A 50 mm suction hose comes along the floor to a robot's stand and then rises in a long free loop. Something on the stand's rear leg has to hold it there, so that a tug on the loop never reaches the blower.

The leg is a 150 mm square steel box with a 6 mm wall. Take its rear face, 500 mm above the floor, as datum. The hose clamp is a bought split block, 86 × 30 mm at its foot, with two M6 screws 66 mm apart. Its middle belongs 160 mm out from the leg, and the hose must leave it upward and outward at 45°, to lean the loop away from the stand. Allow for a 300 N pull in any direction. We need 400 a year, for a dusty hall.

A flat lug standing edge-on to the leg does this without a bend. It is 8 mm S235, laser cut, and is welded to the leg and painted with the stand.

It tapers from 140 mm at the weld to 96 mm at its end, 210 mm out, with 16 mm corners. That is enough to carry the whole clamp foot turned by 45°. The worst pull is sideways: 300 N × 160 mm over a root of 140 × 8 mm gives 48,000 / 1,493 = 32 MPa.

The two M6 threads go straight into the plate, whose 8 mm let the screws engage by one diameter, so no loose nuts are needed behind it. They lie 66 mm apart on a line at 45°, about the point 160 mm out, and that line sets the hose's direction.

CAD program (build123d, mm):

```python
"""Weld plate, drawn lying flat: x runs out from the leg's rear face, y is up on the stand, and y = 0 is 500 mm above the floor."""

from collections import namedtuple
from build123d import *

Holes = namedtuple("Holes", "on at d deep")
CENTRE = [(0, 0)]


def pair(span, about=(0, 0)):
    return [(about[0] - span / 2, about[1]), (about[0] + span / 2, about[1])]


CLAMP_SPAN = 66


def clamp_screws(on):
    return Holes(on, pair(CLAMP_SPAN), 6, 13)


WELD_PLATE_T = 8
WELD_PLATE_OUTLINE, WELD_PLATE_SEAT = [(0, 70), (210, 48, 16)], Plane(Pos(160, 0, WELD_PLATE_T) * Rot(0, 0, -45))


def disc(d, z0, z1, at=CENTRE, on=Plane.XY, mode=Mode.ADD):
    with Locations(on.offset(z0)), Locations(*at):
        Cylinder(d / 2, z1 - z0, align=(Align.CENTER, Align.CENTER, Align.MIN), mode=mode)


def bore(d, z0, z1, at=CENTRE, on=Plane.XY):
    disc(d, z0, z1, at, on, Mode.SUBTRACT)


def outline(points, on=Plane.XY):
    """A sketch through corners (x, y) or (x, y, radius)."""
    with BuildSketch(on, mode=Mode.PRIVATE) as shape:
        with BuildLine():
            Polyline(*[p[:2] for p in points], close=True)
        make_face()
        for x, y, r in (p for p in points if len(p) > 2):
            fillet(shape.vertices().sort_by_distance((x, y, 0))[0], r)
    return shape.sketch


def plate(points, z0, z1, on=Plane.XY, mode=Mode.ADD):
    extrude(outline(points, on.offset(z0)), z1 - z0, dir=on.z_dir, mode=mode)


def mirrored(half):
    return [(x, -y, *r) for x, y, *r in half] + half[::-1]


def drilled(holes):
    bore(holes.d, -holes.deep, 0, holes.at, holes.on)


WELD_PLATE_THREADS, NUT_PLATE_THREADS = (clamp_screws(on)._replace(deep=WELD_PLATE_T) for on in (WELD_PLATE_SEAT, Plane.XY.offset(WELD_PLATE_T)))

with BuildPart() as lug:
    plate(mirrored(WELD_PLATE_OUTLINE), 0, WELD_PLATE_T)
    drilled(WELD_PLATE_THREADS)

result = lug.part
```
